A toy crawler needs two identical wheel axles that run directly in its plastic body. Positions are from the body's mid-plane, left positive, in mm.

- Bearings: 2.2 holes. Their inner faces are at 4.75 and −1.35, and the outer ends lie at ±7.1 on the rear axle and ±9.8 on the front.
- Gear: 5.0 long, bored 2.28 for the 2.6 nearest the middle and 2.1 beyond. It comes on from the left, must end at 4.6, and must turn with the axle at 5 mN m.
- Wheels: bored 2.1, narrowing to 1.98 for the last 2 before a floor at ±21. They are pushed on by hand and must not slip.
- Worst load: a child's lean puts 18 N on each rear wheel, at ±24.2.
- The axle may shift sideways by no more than 0.4.
- 33 rpm. 200,000 a year.

Bending decides the material. 18 N acts 17.1 mm outside the rear bearing, so a 2 mm shaft sees 18 × 17.1 / 0.785 mm³ = about 390 MPa. Cold-drawn C45 yields near 500 MPa, so it holds, without much to spare.

The gear needs a stop and a grip in the middle, but it has to slide there from the end. Heading 2 mm wire gives both without cutting: a flange 3.4 mm across and 0.8 mm thick, and beside it a seat 2.3 mm across and 2 mm long. The gear passes the shank freely and bites only on the seat.

The flange also locates the axle. Its right face stands 0.15 mm from the bearing, and the gear has the same on the left, so the shift is 0.3 mm in all.

The seat and the last 2 mm at both ends are knurled, which stops gear and wheels from slipping. The model shows these places smooth, so the drawing must call up the knurls, with the ends at most 2.08 mm over the crests: the gear's 2.1 bore has to pass over the left one. The ends are chamfered, and nickel plating keeps off rust.

The model, in CadQuery:

```python
"""Axle, along Z, which points left from the body's mid-plane. The flange stops the gear and runs against the right bearing.
The knurls on both ends and on the gear's seat are not modelled; their places are drawn smooth."""

import cadquery as cq

LEAD_IN = 0.3
AXLE_GEAR_T = 2.6
GEAR_HUB_T = 2.4
GEAR_Z = 4.6
AXLE_D = 2.0
AXLE_L = 42.0
SHAFT_CHAMFER = 0.3
GEAR_SEAT_D, KNURL_L, FLANGE_D, FLANGE_T = 2.3, 2.0, 3.4, 0.8
FLANGE_Z = GEAR_Z - AXLE_GEAR_T - GEAR_HUB_T
AXLE_PROFILE = [
    (0, -AXLE_L / 2), (AXLE_D / 2 - SHAFT_CHAMFER, -AXLE_L / 2), (AXLE_D / 2, SHAFT_CHAMFER - AXLE_L / 2),
    (AXLE_D / 2, FLANGE_Z - FLANGE_T), (FLANGE_D / 2, FLANGE_Z - FLANGE_T), (FLANGE_D / 2, FLANGE_Z),
    (GEAR_SEAT_D / 2, FLANGE_Z), (GEAR_SEAT_D / 2, FLANGE_Z + KNURL_L), (AXLE_D / 2, FLANGE_Z + KNURL_L + LEAD_IN),
    (AXLE_D / 2, AXLE_L / 2 - SHAFT_CHAMFER), (AXLE_D / 2 - SHAFT_CHAMFER, AXLE_L / 2), (0, AXLE_L / 2),
]

axle = cq.Workplane("XZ").polyline(AXLE_PROFILE).close().revolve(360, (0, 0, 0), (0, 1, 0))

result = axle
```
